Each of five stacked cabinet tiers is closed at the back by a removable panel that carries a fan and two cable sockets. Datum: panel's outer face, tier's centreline and underside.

The tier is 328 wide and 155 high, with another panel directly above. The panel seats on side flanges 20 mm wide, 2 mm inside the datum face, with M4 screws at x = ±153, z = 20 and 125. Between the flanges 288 mm is free; inward there is room for 20 mm at the top and bottom edges.

- Fan: 80 mm square, centred at x = -102, z = 77.5; air bore 76, holes on a 71.5 square for 4.8 mm screws.
- Sockets: flange 140 x 43, cut-out 112 x 35, M4 at 130 x 32, centred at x = 12, z = 40 and 116.

The lower socket carries the heaters' 230 V, so the panel must be earthed; its four M4 screws to the side flanges make that bond.

Operators latch heavy cables here daily, with 50 N on each lever. It is a visible face. 1,000 a year.

Three large openings weaken a panel that is pulled at every day, so stiffness decides its form. It is 2 mm DC01, laser cut, with both long edges bent in, and powder coated. The seats under the heads of the four M4 screws to the flanges are masked and stay bare, because these screws earth the panel.

The edges turn in by 14 mm over 284 mm, which passes between the side flanges with 2 mm to spare each side. They make the panel 14 mm deep where it spans between its screws, instead of 2. At their ends the sheet is notched, so the bends run out freely and the corners lie flat on the flanges.

The face is 326 x 153.8 mm: 1 mm inside the cabinet at each side, with a 1.2 mm joint to the next panel.

Fan and sockets use the given cut-outs, which leaves 4 mm between the fan's frame and the socket flanges. The screw holes are 4.5 mm for M4 and 5.5 mm for the fan, all cut in the same pass.

CAD program (build123d, mm):

```python
"""Tier rear panel. Origin: its outer face, level with the tier's underside."""

from itertools import pairwise
from build123d import *

WIDTH = 328
SHEET, PLATE = 1.5, 2  # the two gauges; each is bent with an inside radius of its thickness
CLEAR = {3: 3.4, 4: 4.5, 5: 5.5, 6: 6.6, 8: 9}  # ISO 273 medium
TIER_H = 155
BAND_H = 10
PANEL_H = TIER_H - BAND_H
MID_Z = PANEL_H / 2
FLANGE = 20
SEAM = 1.2  # between fronts, posts or rear panels that stand above each other
BOLT_X = 153
REAR_SCREW_PITCH = 105
REAR_W, REAR_RETURN, RETURN_W = WIDTH - 2, 14, WIDTH - 2 * (FLANGE + PLATE)
FAN_BORE = 76
FAN_HOLES = 71.5
TIER_FAN = (-102, TIER_H / 2)
MOULD_X = 12
HEATER_Z = 40
SENSOR_Z = 116
MOULD_HOLES = (130, 32)
MOULD_CUTOUT = (112, 35)


def grid(pitch, at=(0, 0)):
    """The four corners of a hole pattern."""
    return [(at[0] + i * pitch[0] / 2, at[1] + j * pitch[1] / 2) for i in (-1, 1) for j in (-1, 1)]


def bent(*points, t=SHEET):
    """The section of a bent sheet: one face runs through the points, and the metal lies on its left."""
    near = [Vector(p) for p in points]
    ways = [(b - a).normalized() for a, b in pairwise(near)]
    lefts = [Vector(-way.Y, way.X) for way in ways]
    mitres = [lefts[0], *((a + b) / (1 + a.dot(b)) for a, b in pairwise(lefts)), lefts[-1]]
    far = [p + mitre * t for p, mitre in zip(near, mitres)]
    with BuildSketch(mode=Mode.PRIVATE) as section:
        Polygon(*near, *reversed(far), align=None)
        for p, q, (a, b) in zip(near[1:], far[1:], pairwise(ways)):
            outer, inner = (p, q) if a.cross(b).Z > 0 else (q, p)
            fillet(section.vertices().sort_by_distance(inner)[0], t)
            fillet(section.vertices().sort_by_distance(outer)[0], 2 * t)
    return section.sketch


def make_rear_blank(height, edges):
    """A rear panel whose lower (-1) or upper (1) edge is turned in to stiffen it. Origin: its outer face, at its foot."""
    reach = (height - SEAM) / 2
    with BuildPart() as blank:
        with BuildSketch(Plane.XZ):
            with Locations((0, height / 2)):
                RectangleRounded(REAR_W, 2 * reach, 1.5)
                with Locations(*[(0, way * reach) for way in edges]):
                    Rectangle(RETURN_W + 2 * PLATE, 5 * PLATE, mode=Mode.SUBTRACT)
        extrude(amount=PLATE)
        for way in edges:
            edge = height / 2 + way * reach
            section = bent(*[(0, edge - way * REAR_RETURN), (0, edge), (-REAR_RETURN, edge)][::way], t=PLATE)
            extrude(Plane.YZ * section, RETURN_W / 2, both=True)
    return blank.part


with BuildPart() as panel:
    add(make_rear_blank(TIER_H, (-1, 1)))
    with BuildSketch(Plane.XZ):
        with Locations(*grid((2 * BOLT_X, REAR_SCREW_PITCH), (0, MID_Z))):
            Circle(CLEAR[4] / 2)
        with Locations(TIER_FAN):
            Circle(FAN_BORE / 2)
            with Locations(*grid((FAN_HOLES, FAN_HOLES))):
                Circle(CLEAR[5] / 2)
        with Locations((MOULD_X, HEATER_Z), (MOULD_X, SENSOR_Z)):
            RectangleRounded(*MOULD_CUTOUT, 2)
            with Locations(*grid(MOULD_HOLES)):
                Circle(CLEAR[4] / 2)
    extrude(amount=PLATE, mode=Mode.SUBTRACT)

result = panel.part
```
